Each 15 mL tube in a freezer drawer passes through a 20.5 mm hole in 0.8 mm steel sheet, and this part lines the hole so that its cut edge never touches the tube. The holes are 25 mm apart one way and 29.5 mm the other, and every hole gets one. Tubes measure up to 17.1 mm across, have a conical tip and caps up to 23.5 mm, and must drop in by their own weight even when they are warm and the rack is at -86 °C. The part goes in from above after all hot work is done, and has to stay put when a frosted tube is pulled up with 5 N. Below the sheet there is ample room. It meets water, detergent and 70% ethanol. 90,000 are needed a year.

Ninety thousand a year calls for injection moulding, and polypropylene stands the washing and bends without cracking when it is fitted warm. The bore is 17.5 mm at its narrowest. Cooling by 106 K takes off about 0.19 mm, so a 17.1 mm tube still has 0.2 mm. A 0.6 mm chamfer leads the tip in.

The flange is 24 mm across and leaves 1 mm to the next one. Below it an 11 mm skirt with walls of about 1.3 mm keeps the tube upright.

Two fingers, 6 mm wide and 8 mm long, rise from the skirt's lower end. Their ramps bend them in by 0.65 mm as they pass the hole, a strain of 1.5 × 1.3 × 0.65 / 64 = 2%. They then spring out under the sheet with 0.3 mm to spare. Slots free them on both sides and at the tips; the mould needs two slides for this. The bore widens downwards by 0.6° a side so that its core draws out. The cold fit and the hold against 5 N are to be tested.

The part in build123d (millimetres):

```python
"""Bushing 15."""

from math import radians, tan
from build123d import *

T = 0.8
TUBE_15 = dict(bore=17.5, flange=24, hole=20.5, count=(15, 4), pitch=(25, 29.5))  # tube 15 hole
FLANGE_H, FLANGE_R, LEAD_IN, SLOT_W = 2, 1, 0.6, 2
SKIRT_H, SKIRT_PLAY, NOSE, DRAFT = 11, 0.15, 0.3, 0.6
FINGER_W, FINGER_L = 6, 8  # two snap fingers rise from the skirt's nose
BARB, BARB_LAND, BARB_RAMP = 0.8, 0.5, 4
CATCH = T + 0.3  # from the flange to the fingers' tips
HANGING = (Align.CENTER, Align.MAX)


def bore_line(tube):
    """Radius and height of the bore under its lead-in, and at the nose."""
    top = FLANGE_H - LEAD_IN
    return (tube["bore"] / 2, top), (tube["bore"] / 2 + (top + SKIRT_H) * tan(radians(DRAFT)), -SKIRT_H)


tube = TUBE_15

flange, neck = tube["flange"] / 2, tube["hole"] / 2 - SKIRT_PLAY
with BuildPart() as bushing:
    with BuildSketch(Plane.XZ) as section:
        Polygon((tube["bore"] / 2 + LEAD_IN, FLANGE_H), *bore_line(tube),
                (neck - NOSE, -SKIRT_H), (neck, 2 * NOSE - SKIRT_H), (neck, -CATCH - BARB_RAMP),
                (neck + BARB, -CATCH - BARB_LAND), (neck + BARB, 0),
                (flange, 0), (flange - FLANGE_H * tan(radians(DRAFT)), FLANGE_H), align=None)
        fillet(section.vertices().group_by(Axis.Y)[-1].sort_by(Axis.X)[-1], FLANGE_R)
    revolve(axis=Axis.Z)
    with BuildSketch():  # the barb stays on the fingers only
        Circle(flange)
        Circle(neck, mode=Mode.SUBTRACT)
        Rectangle(2 * flange, FINGER_W, mode=Mode.SUBTRACT)
    extrude(amount=-SKIRT_H, mode=Mode.SUBTRACT)
    with BuildSketch(Plane.YZ) as slot:  # frees the fingers' sides and tips
        Rectangle(FINGER_W + 2 * SLOT_W, CATCH + FINGER_L, align=HANGING)
        with Locations((0, -CATCH)):
            Rectangle(FINGER_W, FINGER_L, align=HANGING, mode=Mode.SUBTRACT)
        fillet(slot.vertices().filter_by(lambda corner: abs(corner.Y + CATCH) > 0.01), SLOT_W / 3)
    extrude(amount=flange, both=True, mode=Mode.SUBTRACT)

result = bushing.part
```
